Two identical double gears slow a toy's motor, 4.6 to 1 each, with module 0.5 and 20° teeth. Each turns in grease on a fixed 2 mm pin between stops at z −0.2 and 11.7. A 10-tooth pinion, shifted by +0.4 and 14 mm away, drives it and covers at least z 4.5 to 8.7. In one place it drives its own twin's large wheel, 14 mm away, at z 2.1 to 4.8. In the other it drives a 56-tooth wheel, 16.5 mm away, at z 0.7 to 3.7, which can rise 1 mm; there the twin's wheel also passes 2.2 mm from the pin's axis, at z 8.7 to 11.4. The faster one turns at 1,740 rpm; the slower one's output teeth see 12 N. That makes 100,000 a year.

One moulding for both places saves a mould and a mix-up, so it has to satisfy the harder demand at each height. Acetal suits small, fast, greased teeth.

The output pinion has 10 teeth. Without correction, 20° teeth are undercut below 17, so I shift them by +0.4. The 46-tooth wheel takes −0.4, which keeps the spacing at 14 mm. The pinion is 5.4 mm long and covers the driven wheel even when that rises to z 4.7. The large wheel sits at z 5.4 to 8.1, inside the driving pinion's reach.

With 3 mm in contact and a form factor of 0.3, a tooth bends at 12 / (3 x 0.5 x 0.3) = 27 MPa.

The hub above is only 3.6 mm across, so the twin's wheel passes it by 0.4 mm. It brings the length to 11.5 mm, which leaves 0.4 mm of end play. The wheel is dished to a 1.6 mm web.

The model, in build123d:

```python
"""Reduction gear."""

import math
from build123d import *

DRAFT, LEAST_DRAFT = 0.7, 0.55
MODULE, BACKLASH, SHIFT = 0.5, 0.08, 0.4
PINION_TEETH = 10
WHEEL_TEETH = 46
AXLE_BORE = 2.1
BEARING_LENGTH = 7.5
PINION_WIDTH = 5.4
WHEEL_WIDTH = 2.7
GEAR_HUB = 3.4
GEAR_HUB_D = 3.6  # in the slower gear's place, the tips of the twin's wheel pass the hub at 0.4
SIDES = (1, -1)
Z = Vector(0, 0, 1)
CUT = Mode.SUBTRACT
LOW = (Align.CENTER, Align.CENTER, Align.MIN)


def polar(centre, radius, angle):
    return centre[0] + radius * math.cos(math.radians(angle)), centre[1] + radius * math.sin(math.radians(angle))


def peg(at, way, d, length, draft=DRAFT):
    """A boss, pin or cored hole, d across where it starts; it widens along its way by the draft."""
    plane, grown = Plane(at, z_dir=way), d / 2 + length * math.tan(math.radians(draft))
    return Solid.make_cone(d / 2, grown, length, plane) if draft else Solid.make_cylinder(d / 2, length, plane)


def teeth(count, shift=0.0):
    """Involute teeth of 20 degrees, the first on +x."""
    pitch, pressure = MODULE * count / 2, math.radians(20)
    base, root, tip = pitch * math.cos(pressure), pitch - MODULE * (1.25 - shift), pitch + MODULE * (1 + shift - 0.1 * (shift > 0))
    involute = lambda r: math.tan(a := math.acos(min(base / r, 1))) - a
    half = lambda r: math.degrees((MODULE * (math.pi / 2 + 2 * shift * math.tan(pressure)) - BACKLASH) / (2 * pitch) + involute(pitch) - involute(r))
    start, edges = max(base, root), []
    radii = (start, start * 0.6 + tip * 0.4, tip)
    for k in range(count):
        at = lambda r, side, tooth=k: polar((0, 0), r, 360 * tooth / count + side * half(r))
        edges += [Edge.make_three_point_arc(*[at(r, side) for r in radii]) for side in SIDES]
        edges += [Edge.make_line(at(tip, -1), at(tip, 1)), Edge.make_line(at(root, 1), at(root, -1, k + 1))]
        edges += [Edge.make_line(at(root, side), at(start, side)) for side in SIDES if start > root]
    return Face(Wire(edges))


def axle_bore(z):
    """Runs on the axle from z on."""
    return [peg((0, 0, z), Z, AXLE_BORE, BEARING_LENGTH, 0), peg((0, 0, z + BEARING_LENGTH), Z, AXLE_BORE + 0.04, 15, LEAST_DRAFT)]


root = MODULE * (WHEEL_TEETH / 2 - 1.25 - SHIFT)
with BuildPart() as gear:
    extrude(teeth(PINION_TEETH, SHIFT), amount=PINION_WIDTH, dir=Z)
    extrude(Pos(0, 0, PINION_WIDTH) * teeth(WHEEL_TEETH, -SHIFT), amount=WHEEL_WIDTH, dir=Z)
    with Locations((0, 0, PINION_WIDTH + 1.6)):
        Cylinder(root - 1.6, WHEEL_WIDTH, align=LOW, mode=CUT)
    add(peg((0, 0, PINION_WIDTH + WHEEL_WIDTH + GEAR_HUB), -Z, GEAR_HUB_D, GEAR_HUB + WHEEL_WIDTH, LEAST_DRAFT))
    add(axle_bore(0), mode=CUT)

result = gear.part
```
